The side valve of a bottle-top dispenser has a fluoropolymer core in a two-part housing. Design the lower half. Zero is where the plug's upright axis crosses the tube's level axis.

- Core: a barrel 14.1 mm across, its flat foot 13.5 mm below zero.
- Pump side: the core's neck is 12 mm wide and reaches 10.8 mm below zero. A collar ends 9.2 mm from the upright axis.
- Tube side: the core is 10 mm thick. A nut, 23.5 mm outside, starts 9.1 mm out; its mouth is 20.3 mm wide and 2.7 mm deep.
- The polypropylene upper half, 18 mm across, meets this one level with the tube's axis. They are never parted again.
- A spring held by the upper half pushes the core down with 40 N.
- Steam at 121 °C for 15 minutes.
- 5,000 a year.

This half closes round the core and carries the spring's 40 N back to the upper half. Polypropylene bears the steam and welds to its partner, and injection moulding suits the shape and the number.

- The core stands on a 2.5 mm floor. Only the lowest 2.7 mm of the bore, 14.0 mm wide, grips it. Above that the bore opens to 15.1 mm at the seam, so the core drops in freely.
- The weld land is 0.95 mm wide and stands 0.15 mm above the outer rim. Between the two windows it leaves two arcs of about 9.9 mm: 40/(2 × 9.9 × 0.95) = 2.1 MPa.
- The neck's window is 13.2 mm wide at the seam. Its sides lean 3°, so the tool's faces close there without rubbing.
- Towards the tube the shell flares to 22.5 mm to meet the nut. A 20 mm half-spigot enters the nut's mouth by 2 mm, with 0.15 mm of room.

CAD program (OpenSCAD, mm):

```openscad
// Lower shell.

$fn = 96;

DRAW = 0.5;
CORE_D = 20;
SIDE_X = 49.5;
TOWER_D = 18;
SHELL_DROP = 16;
SHELL_GAP = 0.3;
SOURCE_DROP = 7.5;
BARREL_OD = 14;
NECK_D = 6.6;
WINDOW_W = 13.2;  // the shell's window for the selector's neck: its width at the seam
WINDOW_DRAFT = 3;  // and the lean of its sides
NUT_D = 23.5;
SIDE_NUT = 9.1;
eps = 0.01;

// A symmetric profile, w wide to each side at y = 0 and end at y = -depth, with rounded corners.
// It runs on above y = 0 by the same depth.
module leaning(w, end, depth, radius) {
    offset(r = radius) offset(delta = -radius)
        polygon([[end, -depth], [2 * w - end, depth], [end - 2 * w, depth], [-end, -depth]]);
}

// The half of the selector's shell below the tube's axis, before it is hollowed.
module shell_outside() {
    r = TOWER_D / 2;
    intersection() {
        union() {
            rotate_extrude()
                intersection() {
                    leaning(r, r - 0.25, SHELL_DROP, 0.6);
                    translate([0, -SHELL_DROP]) square([r + 1, SHELL_DROP]);
                }
            rotate([0, 90, 0])
                rotate_extrude()
                    polygon([
                        [0, 0],
                        [r - 0.5, 0],
                        [NUT_D / 2 - 0.5, 5.5],
                        [NUT_D / 2 - 0.5, SIDE_NUT - DRAW - 0.1],
                        [CORE_D / 2, SIDE_NUT - DRAW],
                        [CORE_D / 2, SIDE_NUT + 2],
                        [0, SIDE_NUT + 2.2]
                    ]);
        }
        translate([-NUT_D, -NUT_D, -2 * SHELL_DROP - SHELL_GAP / 2])
            cube([2 * NUT_D, 2 * NUT_D, 2 * SHELL_DROP]);
    }
}

// The ways out of a shell: round for the selector's nose, and with leaning sides for its neck.
module shell_windows() {
    w = WINDOW_W / 2;
    depth = NECK_D / 2 + 0.25 + SOURCE_DROP;
    end = w - depth * tan(WINDOW_DRAFT);
    rotate([0, 90, 0]) cylinder(d = BARREL_OD - 1, h = SIDE_X);
    translate([-SIDE_X, 0, 0])
        rotate([90, 0, 90])
            linear_extrude(SIDE_X) leaning(w, end, depth, 3);
}

r = BARREL_OD / 2;
seat = 2.5 - SHELL_DROP;

difference() {
    union() {
        shell_outside();
        translate([0, 0, -SHELL_GAP]) cylinder(d = TOWER_D - 1, h = SHELL_GAP);  // weld land
    }
    rotate_extrude()
        polygon([
            [0, eps],
            [r + 0.55, eps],
            [r + 0.55, 0],
            [r + 0.3, seat + 3.3],
            [r, seat + 2.7],
            [r, seat],
            [0, seat]
        ]);
    shell_windows();
}
```
